When someone steps on a delivery robot's bumper, its right leg must land on a ledge after sinking 1 mm. All sizes are from the robot's centre and the floor. The leg's underside is 30 mm up, 220 to 243 to the right; 700 N may come anywhere from 180 ahead to 180 behind. Fixings are two M8 nuts in a wall whose front face is 90 ahead, at 62 and 126 right and 76 up, and two M6 threads in a post's rear face 92 behind, at 99 right, 125 and 202 up. The tyre reaches 198 right, within 87 of centre. A rocking arm under the rear fixing reaches 155 right and 112 up, and cables pass lengthwise there, 115 to 139 right, 130 to 198 up. We build 1,500 a year.

The ledge must pass outside the tyre and reach back inward at both fixings, so it is an angle with two wings, all from one 3 mm S235 blank with three bends. The toe's top is 29 mm up, 1 mm under the leg. The upright web stands 207 mm out, 9 mm clear of the tyre.

The angle runs 360 mm and overhangs each fixing by about 90 mm. Nothing holds its ends sideways, so it bends about its slanted principal axes, with a section modulus of 360 mm³, its round bend counted. A foot at its very end gives 700 x 90 / 360 = 175 MPa of bending in the angle, about 75% of the yield; the load stands off the web, so twist adds to this and must be tested. The front wing lies flat on the wall under two M8 screws. The rear wing arches over the rocking arm, with its lower edge at 116 mm, and has a 31 x 74 mm window for the cables. The strips beside it are loaded higher and must be tested. The toe's outer corners and the wings' corners are rounded, since hands reach under here. Round corners alone would still leave sharp cut edges to slice a finger, so these are broken by 0.3 mm before coating; the model states this break but doesn't draw it. Powder coat keeps off rust.

The model, in FreeCAD:

```python
"""Right bumper rest. The angle passes outside the drive wheel. Its front wing is screwed to the pan's wall; its rear wing arches over the rocker to the rocker's post."""

import FreeCAD as App
import Part
from FreeCAD import Vector

SIDES = (1, -1)
BUMPER_Z = 30
PAN_T = 3
PAN_Z = 30
PAN_WALL_Y = 90
FLOOR_TOP = PAN_Z + PAN_T
LIDAR_DECK_Z = 214
ROCKER_POST = (20, 50, LIDAR_DECK_Z - FLOOR_TOP)
ROCKER_POST_AT = (99, -67)
REST_T, REST_X, REST_TOE_X, REST_LENGTH, REST_GAP, REST_RAIL_TOP = 3, 207, 234, 360, 1, 52  # an angle on each side, just under the bumpers' legs, bears a foot's 700 N
REST_WING_Z, REST_WALL_XS, REST_WALL_Z, REST_POST_ZS, REST_WINDOW = 58, (62, 126), 76, (125, 202), ((127, 164), (31, 74, 6))  # the window: its middle (x, z), and its outline
CLEAR = {2: 2.4, 3: 3.4, 4: 4.5, 5: 5.5, 6: 6.6, 8: 9}  # clearance holes for metric screws
EDGE_BREAK = 0.3  # on the cut edges, before coating, as hands reach under here; not drawn
REST_REAR_Y, REST_WALL_SCREWS = ROCKER_POST_AT[1] - ROCKER_POST[1] / 2, [(s * x, REST_WALL_Z) for s in SIDES for x in REST_WALL_XS]


def folded(corners, t, width):
    """A bent strip: corners are the three of its middle line, halfway along the width vector."""
    start, corner, end = corners
    u = (start - corner).normalize()
    v = (end - corner).normalize()
    centre = corner + (u + v) * (1.5 * t)

    def arc(r):
        return Part.Arc(centre - v * r, centre - (u + v).normalize() * r, centre - u * r).toShape()

    outer, inner = 2 * t, t
    profile = Part.Wire([
        Part.makeLine(start - v * (t / 2), centre - v * outer),
        arc(outer),
        Part.makeLine(centre - u * outer, end - u * (t / 2)),
        Part.makeLine(end - u * (t / 2), end + u * (t / 2)),
        Part.makeLine(end + u * (t / 2), centre - u * inner),
        arc(inner),
        Part.makeLine(centre - v * inner, start + v * (t / 2)),
        Part.makeLine(start + v * (t / 2), start - v * (t / 2)),
    ])
    return Part.Face(profile).translated(width * -0.5).extrude(width)


def plate(points, thickness):
    """A flat plate: its outline, extruded along the thickness vector."""
    return Part.Face(Part.makePolygon(points + points[:1])).extrude(thickness)


def across(shape, length):
    """The straight edges that are as long as the sheet is thick."""
    return [e for e in shape.Edges if abs(e.Length - length) < 1e-6]


def holes(d, places, y, t):
    """Round holes along y; places are (x, z)."""
    return [Part.makeCylinder(d / 2, t, Vector(x, y, z), Vector(0, 1, 0)) for x, z in places]


t, web, toe_z, bend = REST_T, REST_X + REST_T / 2, BUMPER_Z - REST_GAP - REST_T / 2, REST_X - REST_T
front, rear, front_top, arch_z, arch_x = PAN_WALL_Y - t, REST_REAR_Y + t, 2 * REST_WALL_Z - REST_WING_Z, REST_POST_ZS[0] - 9, 166
tip, post_x, top = REST_WALL_XS[0] - 14, ROCKER_POST_AT[0] - ROCKER_POST[0] / 2, REST_POST_ZS[1] + 9

angle = folded([Vector(REST_TOE_X, 0, toe_z), Vector(web, 0, toe_z), Vector(web, 0, REST_RAIL_TOP)], t, Vector(0, REST_LENGTH, 0))
angle = angle.makeFillet(10, across(angle, t))

upright = plate([Vector(REST_X, y, z) for y, z in (
    (rear, REST_RAIL_TOP), (front, REST_RAIL_TOP), (front, front_top), (front - 12, front_top), (front - 40, REST_WING_Z),
    (rear + 50, REST_WING_Z), (rear + 12, arch_z), (rear, arch_z))], Vector(t, 0, 0))

bends = []
for y, way, z in ((front, 1, front_top), (rear, -1, arch_z)):  # the bends of the wings
    middle = y + way * 1.5 * t
    mid_z = (REST_WING_Z + z) / 2
    bends.append(folded([Vector(web, y - way * t, mid_z), Vector(web, middle, mid_z), Vector(bend - t, middle, mid_z)],
                        t, Vector(0, 0, z - REST_WING_Z)))

front_wing = plate([Vector(x, PAN_WALL_Y, z) for x, z in (
    (tip, REST_WING_Z), (bend, REST_WING_Z), (bend, front_top), (tip, front_top))], Vector(0, t, 0))
front_wing = front_wing.makeFillet(8, [e for e in across(front_wing, t) if e.CenterOfMass.x < tip + 1])
front_wing = front_wing.cut(holes(CLEAR[8], REST_WALL_SCREWS[:2], PAN_WALL_Y, t))

rear_wing = plate([Vector(x, REST_REAR_Y, z) for x, z in (
    (post_x, arch_z), (arch_x, arch_z), (bend - 12, REST_WING_Z), (bend, REST_WING_Z), (bend, arch_z), (bend - 9, arch_z),
    (arch_x - 14, top), (post_x, top))], Vector(0, -t, 0))
rear_wing = rear_wing.makeFillet(6, [e for e in across(rear_wing, t) if e.CenterOfMass.x < arch_x + 1])
(window_x, window_z), (window_w, window_h, window_r) = REST_WINDOW
window = Part.makeBox(window_w, t, window_h, Vector(window_x - window_w / 2, REST_REAR_Y - t, window_z - window_h / 2))
window = window.makeFillet(window_r, across(window, t))  # the harness passes here
rear_wing = rear_wing.cut(holes(CLEAR[6], [(ROCKER_POST_AT[0], z) for z in REST_POST_ZS], REST_REAR_Y - t, t) + [window])

result = angle.multiFuse([upright] + bends + [front_wing, rear_wing]).removeSplitter()
Part.show(result)
```
